A drill's carriage runs up a mast and needs a fixed stop at the top of its travel. The driving cylinder ends its stroke at the same point and takes the drive force; the stop catches what the rope's stretch lets through, taken as 5 kN. With x from the mast's middle plane and y back from the drill rod's axis, the stop is welded to a bracket whose face is at x 68, centred on y 178. The carriage offers an aluminium shoulder between x 170 and 202, y 72 to 92. Its slide blocks and their bolt heads sweep past, filling the space out to x 121 and back to y 148. Forty a year.

The stop has to reach round the slide blocks. So it is a hooked plate, laser-cut from 25 mm S355 and lying square to the travel. It leaves the bracket at y 158, 10 mm behind the bolt heads. Beyond x 145 it turns forward to y 80, where it overlaps the shoulder by 12 mm.

The root is the weak place, 40 mm wide and 25 mm thick. There, 5 kN acts 124 mm out, which bends it with 150 MPa. It also acts 92 mm to one side, which twists it. Together they come to about 200 MPa, against a yield of 345 for S355 of this thickness.

That is why the cylinder must keep its own end stop: the plate is no brake for the full drive. The outer corner has a 70 mm radius.

The model, in build123d:

```python
"""Feed stop. Reaches forward to the shoulder of the carriage, which meets it as the cylinder comes to its own end."""

import math
from build123d import *

SHEET = 8
BEAM_Y = 178
BEAM_HALF = (60, 69)
FEED_STOP_T = 25
FEED_STOP_Y = 80


def outline(*corners):
    """A face, anticlockwise through corners: (x, y) is sharp, (x, y, r) is rounded, ((x, y), r) goes round a circle about that centre."""
    marks = [(Vector(*c[0]), c[1], 0) if isinstance(c[0], tuple) else (Vector(c[0], c[1]), 0, c[2] if len(c) > 2 else 0) for c in corners]
    runs = []
    for (a, ra, _), (b, rb, _) in zip(marks, marks[1:] + marks[:1]):
        way = (b - a).normalized().rotate(Axis.Z, math.degrees(math.asin((ra - rb) / (b - a).length)))
        out = Vector(way.Y, -way.X)
        runs.append([a + out * ra, b + out * rb, way])
    for (_, _, r), before, after in zip(marks, runs[-1:] + runs[:-1], runs):
        back = r * math.tan(math.radians(before[2].get_angle(after[2])) / 2)
        before[1], after[0] = before[1] - before[2] * back, after[0] + after[2] * back
    edges = []
    for (start, end, way), after in zip(runs, runs[1:] + runs[:1]):
        if (end - start).length > 1e-6:
            edges.append(Edge.make_line(start, end))
        if (after[0] - end).length > 1e-6:
            edges.append(Edge.make_tangent_arc(end, way, after[0]))
    face = Face(Wire(edges))
    return face if face.normal_at().Z > 0 else -face


start = BEAM_HALF[0] + SHEET
with BuildPart() as stop:
    with BuildSketch():
        add(outline((start, BEAM_Y + 20), (start, BEAM_Y - 20), (145, BEAM_Y - 20, 20), (180, FEED_STOP_Y, 5), (210, FEED_STOP_Y, 5), (210, BEAM_Y + 20, 70)))
    extrude(amount=FEED_STOP_T)

result = stop.part
```
